When the reagent lines are primed, the liquid needs somewhere to go. Design a catch basin for the chamber floor that lab staff can lift out without tools and wash.

It stands in a seat 24.6 × 100.6 mm and 2 mm deep, the long side front to back, with 3.3 mm corner radii. In the seat's middle is a drain elbow with an 8 mm bore, its top flush with the seat. The elbow's thread fills the 4 mm of plate below.

Heights are from the seat. A slide passes over at 15 mm. Two jets start at 58.3 mm: one 2.8 mm in front of the drain's axis, leaning 20° to the back, the other 10.8 mm behind it, leaning 10° to the front. Filling a line takes about 0.6 ml. The way out is up through an opening that measures 104 mm front to back and is centred over the seat in that direction.

It meets reagents, water and 70% ethanol at up to 45 °C. Yearly need: 200.

Polypropylene stands up to water and ethanol, and at 200 a year I mill the basin from solid and spend nothing on a mould.

The body is 24 × 100 × 13 mm. That gives 0.3 mm of play in the seat, 2 mm under the passing slide and 2 mm at each end on the way up through the opening. Nothing fastens it: the seat and the spout hold it in place.

The basin is 20 × 92 mm and 9 mm deep. From nozzle to basin floor the jets fall 54.3 mm, so they land 54.3 × tan 20° − 2.8 = 17 mm and 10.8 − 54.3 × tan 10° = 1.2 mm behind the drain's axis, both well inside. If the spout clogs, it holds about 16 ml, more than twenty line fillings. If the elbow or the line after it blocks, it doesn't: the spout has 0.2 mm of play all round and no seal, so waste comes up beside it and seeps out under the body onto the chamber floor, which lies 2 mm lower than the basin's. So whenever the basin is out for washing, pour a little water into the elbow and see that it runs off before putting the basin back.

A 7.6 mm spout with a 4.5 mm bore reaches 5 mm into the elbow. That is 1 mm past the threaded joint, so waste doesn't run over the thread.

The model, in build123d:

```python
"""Trough. It stands in a seat of the floor with its spout in the drain, and lifts out."""

from build123d import *

TROUGH = (24, 100, 13)
BASIN = 9
SPOUT = (7.6, 5)
HIGH = (Align.CENTER, Align.CENTER, Align.MAX)
CUT = Mode.SUBTRACT


def bore(d, depth):
    Cylinder(d / 2, depth, align=HIGH, mode=CUT)


with BuildPart() as trough:
    with BuildSketch():
        RectangleRounded(*TROUGH[:2], 3)
    extrude(amount=TROUGH[2])
    Cylinder(SPOUT[0] / 2, SPOUT[1], align=HIGH)
    with BuildSketch(Plane.XY.offset(TROUGH[2])):
        RectangleRounded(TROUGH[0] - 4, TROUGH[1] - 8, 5)
    extrude(amount=-BASIN, mode=CUT)
    with Locations((0, 0, TROUGH[2])):
        bore(4.5, TROUGH[2] + SPOUT[1])

result = trough.part
```
